- Keeps a drone motor's shaft from being pulled up out of its lower bearing by the propeller.
- Bearing: 6004, 20 mm bore; its inner ring is 27 mm outside. The shaft ends 2.5 mm inside the bearing's lower face and has an M8 thread in its end.
- Pull: 420 N upward at 3,000 rpm. The piece turns with shaft and inner ring, and must touch nothing that stands still.
- Below the bearing there is a round opening 37 mm wide and about 8 mm deep, which also has to hold the fastener's head.
- Damp air and soot.
- 900 a year.

It has to press on the inner ring, never on the shaft's end, or the bearing would stay loose. So the shaft's 2.5 mm setback matters: I give the piece a pilot only 2 mm high, which leaves 0.5 mm free when the M8 screw is tight. The pilot is 19.9 mm in diameter and centres the piece in the 20 mm bore.

The flange is 26 mm across, just inside the ring's 27 mm, so it stays off the bearing's seal and outer ring, and it clears the opening by 5.5 mm all round. At 3 mm thick it leaves depth for a button head. The pull on the ring's face is only about 420 N / 217 mm² = 2 MPa. An 8.5 mm hole passes the screw. All of it is round, so it is turned from 303 bar and parted off, and needs no coating against damp.

The part in build123d (millimetres):

```python
"""Shaft retainer."""

from build123d import *

SHAFT_D = 20
INNER_D = 26
RETAINER_H = 3
RETAINER_PILOT = 2
RETAINER_HOLE = 8.5


def turned(*points):
    """The half section of a round piece, from (diameter, height) points."""
    with BuildSketch(Plane.XZ) as half:
        Polygon(*[(d / 2, z) for d, z in points], align=None)
    return half.sketch


RETAINER_PROFILE = [(SHAFT_D - 1.1, RETAINER_PILOT), (SHAFT_D - 0.1, RETAINER_PILOT - 0.5), (SHAFT_D - 0.1, 0), (INNER_D, 0), (INNER_D, -RETAINER_H)]

with BuildPart() as retainer:
    revolve(turned(*RETAINER_PROFILE, (RETAINER_HOLE, -RETAINER_H), (RETAINER_HOLE, RETAINER_PILOT)))

result = retainer.part
```
